A workboat's white all-round lamp needs a holder at the aft edge of the bridge roof, 25 a year. The holder is welded to the aft face of an upright aluminium bracket, 30 mm high at that place. Measured from the bracket's aft face and top edge, the roof's aft edge is 3 mm forward and 80 mm up. The lamp fits an 18 mm tube with a 14 mm bore, lies level when that tube leans forward at 45 degrees, and should sit over the roof, its seat at least 110 mm above the bracket. Its two-core lead comes from just below the bracket and must be protected on its way up. Someone will grab it: allow 100 N at the lamp. Salt spray and sun.

A bent tube holds the lamp and shields its lead in one piece. The lamp's socket fixes 18 mm outside and a 2 mm wall. 6063 is bent soft and then aged to T6, so the 45 degree bend doesn't crack. Black powder coating follows after welding.

The tube rises straight for 100 mm, of which 30 mm lie against the bracket for the weld. Then it bends forward on a 45 mm radius and runs on for 36 mm. The lamp's seat ends up 125 mm above the bracket, over the roof.

The straight part can't be much shorter. As drawn, the inside of the bend passes the roof's edge with just under 1 mm to spare, and a bend starting 10 mm lower would hit it.

A 100 N pull at the lamp gives about 13 N m at the bracket's top. Over a section modulus of 363 mm³ that is 36 MPa. The weld undoes the T6 there and leaves a yield strength of about 55 MPa, so the tube holds by a factor of about 1.5. Both ends stay open for the lead.

CAD program (OpenSCAD, mm):

```openscad
/* Stalk. X points forward, Z up. The origin is the middle of the tube's lower end: 9 mm aft of the bracket's
aft face and 32 mm below its top edge, so that the tube starts 2 mm below the bracket. */

$fn = 192;

STALK_D = 18;
STALK_WALL = 2;
STALK_R = 45;
STALK_BEND = 45;
STALK_RISE = 100;
STALK_REACH = 36;
eps = 0.01;

// A round bar along the stalk's path, longer by extra at both ends
module stalk_path(d, extra = 0) {
    // rise
    translate([0, 0, -extra])
        cylinder(d = d, h = STALK_RISE + extra + eps);

    translate([STALK_R, 0, STALK_RISE]) {
        // knee
        rotate([90, 0, 0])
            rotate([0, 0, 180 - STALK_BEND])
                rotate_extrude(angle = STALK_BEND)
                    translate([STALK_R, 0])
                        circle(d = d);

        // reach
        rotate([0, STALK_BEND, 0])
            translate([-STALK_R, 0, -eps])
                cylinder(d = d, h = STALK_REACH + extra + eps);
    }
}

difference() {
    stalk_path(STALK_D);
    stalk_path(STALK_D - 2 * STALK_WALL, extra = 1);
}
```
